Please close the rear air port of a spray gun's body with a fitting that also guides the valve stem and backs up the valve spring. The datum is the machined face round the port.

- Port: M10 × 1, threaded 10.5 mm deep in a 9 mm bore, in aluminium.
- Stem: 4.9 mm, sliding 5 mm outward at each pull. It carries a 3.2 × 1 mm O-ring in a groove 3.35 mm across. The ring's middle is 5.5 mm inside the datum at rest.
- Balance: the valve shuts on a 5 mm circle, and air pressure must not load it.
- Spring: 7 mm outside, 0.9 mm wire, resting 9 mm inside the datum with up to 28 N.
- Outside: a moving plate comes to within 10.5 mm of the datum.

Pressure is up to 7 bar. The fitting comes out for a new O-ring. 20,000 a year.

The balance settles the bore: the O-ring must seal on the same 5 mm as the valve. Over its 3.35 mm groove the ring stands 5.35 mm across, so a 5 mm bore squeezes it by 0.175 mm, about a sixth of its cord. At rest and at full pull it stays inside the plain bore.

The threaded end reaches 9 mm in and its face carries the spring. The mouth there opens to 5.6 mm, wider than the free O-ring, so the ring slides in uncut. The spring still has metal under its coils.

Outside is a 12 mm hexagon, 6 mm thick, which leaves 4.5 mm to the plate. The bore runs on through it and guides the stem for about 14 mm. I turn the plug from free-cutting brass hexagon bar, ream the bore, and nickel plate it. Thread sealant closes the joint.

The part in OpenSCAD (millimetres):

```openscad
// Valve plug.

$fn = 96;

RELIEF = 1.5;
M10 = [10, 1];

SEAL_BORE = 5;
PLUG_FLATS = 12;
PLUG_TIP = -9;
PLUG_LEAD_IN = [[SEAL_BORE, PLUG_TIP + 0.8], [SEAL_BORE + 0.6, PLUG_TIP]];
PLUG = concat(stud(M10, PLUG_TIP, 0), corners(PLUG_FLATS, 0, 6));

// A male thread with its chamfer and relief.
function stud(thread, tip, shoulder) =
    let (d = thread[0], pitch = thread[1], root = d - 1.4 * pitch, end = shoulder - RELIEF)
    [[root, tip], [d, tip + 0.7 * pitch], [d, end], [root, end], [root, shoulder]];

// The round that chamfers a hexagon's corners.
function corners(flats, z0, z1) = [
    [flats - 0.3, z0],
    [1.16 * flats, z0 + 0.06 * flats],
    [1.16 * flats, z1 - 0.06 * flats],
    [flats - 0.3, z1]
];

module turned(outline) {
    rotate_extrude()
        polygon([for (p = outline) [p[0] / 2, p[1]]]);
}

module hex_bar(flats) {
    cylinder(h = 100, d = flats / cos(30), center = true, $fn = 6);
}

intersection() {
    // up the outside, then down the bore to its lead-in
    turned(concat(PLUG, [[SEAL_BORE, 6]], PLUG_LEAD_IN));
    hex_bar(PLUG_FLATS);
}
```
